- Closes the upper front quarter, on the right, of a sensor housing: the side wall above a hollow wing, the wing's top and its outer end.
- Datum: the pan axis at the housing's base. The side wall's outside is 80 mm out and ends 157 mm up; the wing lies between 60 and 117 mm up and ends 155 mm out.
- The front sheet's back face is 84 mm ahead. From 84 mm out it slopes back, to 70 mm ahead at the wing's end.
- Below, a sheet forms the wing's underside as far as 139 mm out.
- The rear shell meets it at the pan axis, with a bonded gap of 0.15 mm.
- Carries no load but handling. Rain, IP55.
- 200 a year.

Four surfaces in a row can be one strip of sheet: wall, top, end and a lip underneath. Three right-angle folds make them, so the wing's two long upper edges have no seam for rain to enter. I use 2 mm 5052 with 2 mm bend radii.

The wall is 83.9 mm long and 38 mm high above the first fold. The top tapers, because the front sheet leans back; its front edge is cut to that slope, and the end is only 69.8 mm long.

The lip turns 12 mm inward and meets the underside sheet 139 mm out. That puts the weld on a flat face below the wing, where a torch reaches it and water does not stand. The lip's front edge is cut to the front sheet's slope too, which makes the lip 12 x 14 / 71 = 2.4 mm longer at its inner edge. A square edge would miss IP55: it would leave a wedge open under the wing, 0.9 mm wide at the bend and 3.2 mm at the lip's inner edge, too wide for a sound weld in 2 mm sheet. With the slope the gap stays at 0.9 mm, less than half the sheet's thickness, and the weld fills it. The part is tumbled, welded to its neighbours, then coated with them.

CAD program (build123d, mm):

```python
"""Right wing. x runs to the back from the middle of the part's length, which lies 42.04 ahead of the pan axis; y runs out to the right from that axis, z up from the housing's base."""

import math
from build123d import *

PEDESTAL_L, PEDESTAL_W, PEDESTAL_H, PEDESTAL_T, PEDESTAL_SEAM = 172, 160, 157, 2, 0.15
WING_Y = 155
WING_LOW = 60
WING_HIGH = 117
WING_SWEEP = 14
X = Vector(1, 0, 0)
Y = Vector(0, 1, 0)


def face_at(origin, normal, x=None):
    return Plane(origin, x_dir=x, z_dir=normal)


def corners(x, y):
    return [(-x, -y), (x, -y), (x, y), (-x, y)]


def outline(points):
    """A flat face through (x, y) corners; a third number rounds that corner."""
    spots, arcs = [Vector(*p[:2]) for p in points], []
    for k, p in enumerate(spots):
        r = points[k][2] if len(points[k]) > 2 else 0
        a, b = (spots[k - 1] - p).normalized(), (spots[(k + 1) % len(spots)] - p).normalized()
        half = math.acos(max(-1, min(1, a.dot(b)))) / 2
        arcs.append((p + a * r / math.tan(half), p + (a + b).normalized() * (r / math.sin(half) - r), p + b * r / math.tan(half)) if r else (p,))
    edges = []
    for arc, following in zip(arcs, arcs[1:] + arcs[:1]):
        if len(arc) == 3:
            edges.append(Edge.make_three_point_arc(*arc))
        if (following[0] - arc[-1]).length > 1e-6:
            edges.append(Edge.make_line(arc[-1], following[0]))
    return Face(Wire(edges))


def oblong(w, h, r=0, x=0, y=0):
    return [(x + a, y + b, r) for a, b in corners(w / 2, h / 2)]


def slab(plane, shape, thickness, mode=Mode.ADD):
    extrude(plane * (outline(shape) if isinstance(shape, list) else shape), amount=thickness, dir=plane.z_dir, mode=mode)


def fold(plane, a, b, angle, t, r=None):
    """Bends sheet, which lies above the plane and left of the edge a to b, up (or down, if the angle is negative). Gives the plane of the flange: x along the bend from its middle, y away from it."""
    a, b, r = plane.from_local_coords(a), plane.from_local_coords(b), r or t
    along, up = (a - b).normalized(), plane.z_dir
    axis = Axis(a + up * (t + r if angle > 0 else -r), along if angle > 0 else -along)
    revolve(Face(Wire.make_polygon([a, b, b + up * t, a + up * t])), axis, abs(angle))
    middle = Vertex((a + b) / 2).rotate(axis, abs(angle))
    return Plane(Vector(middle), x_dir=along, z_dir=up.rotate(Axis((0, 0, 0), along), angle))


WING_ROOT = PEDESTAL_W / 2 + 4


def swept_back(y):
    return max(y - WING_ROOT, 0) * WING_SWEEP / (WING_Y - WING_ROOT)


WING_OUT, WING_LIP, WING_TIP = WING_Y - PEDESTAL_W / 2 - 3 * PEDESTAL_T, 12, swept_back(WING_Y) + 0.1
SIDE_L = PEDESTAL_L / 2 - PEDESTAL_T - PEDESTAL_SEAM / 2  # a front and a rear shell meet in a seam down the middle of each side


def pedestal_side_plane(s):
    return face_at((0, s * PEDESTAL_W / 2, 0), Y * -s, X * s)


def pedestal_wing(s, cut):
    """The wall over a wing, its top and its end, with a lip that is welded to the sheet under the wing."""
    t, wall = PEDESTAL_T, pedestal_side_plane(s)
    x, rest, end = SIDE_L / 2, PEDESTAL_H - WING_HIGH - t, WING_HIGH - WING_LOW - 4 * t
    half, middle = x - cut / 2, s * cut / 2
    lean = WING_LIP * WING_SWEEP / (WING_Y - WING_ROOT)  # the lip's front edge follows the front sheet's slope
    slab(wall, oblong(2 * x, rest, y=PEDESTAL_H - rest / 2), t)
    over = fold(wall, (-x, WING_HIGH + t), (x, WING_HIGH + t), -90, t)
    slab(over, [(-s * x, 0), (-s * x, WING_OUT), (s * (x - cut), WING_OUT), (s * x, 1.5), (s * x, 0)], t)
    outer = fold(over, (half - middle, WING_OUT), (-half - middle, WING_OUT), 90, t)
    slab(outer, oblong(2 * half, end, y=end / 2), t)
    slab(fold(outer, (half, end), (-half, end), 90, t), [(-s * half, 0), (-s * half, WING_LIP), (s * (half + lean), WING_LIP), (s * half, 0)], t)


with BuildPart() as side:
    pedestal_wing(1, WING_TIP)

result = side.part
```
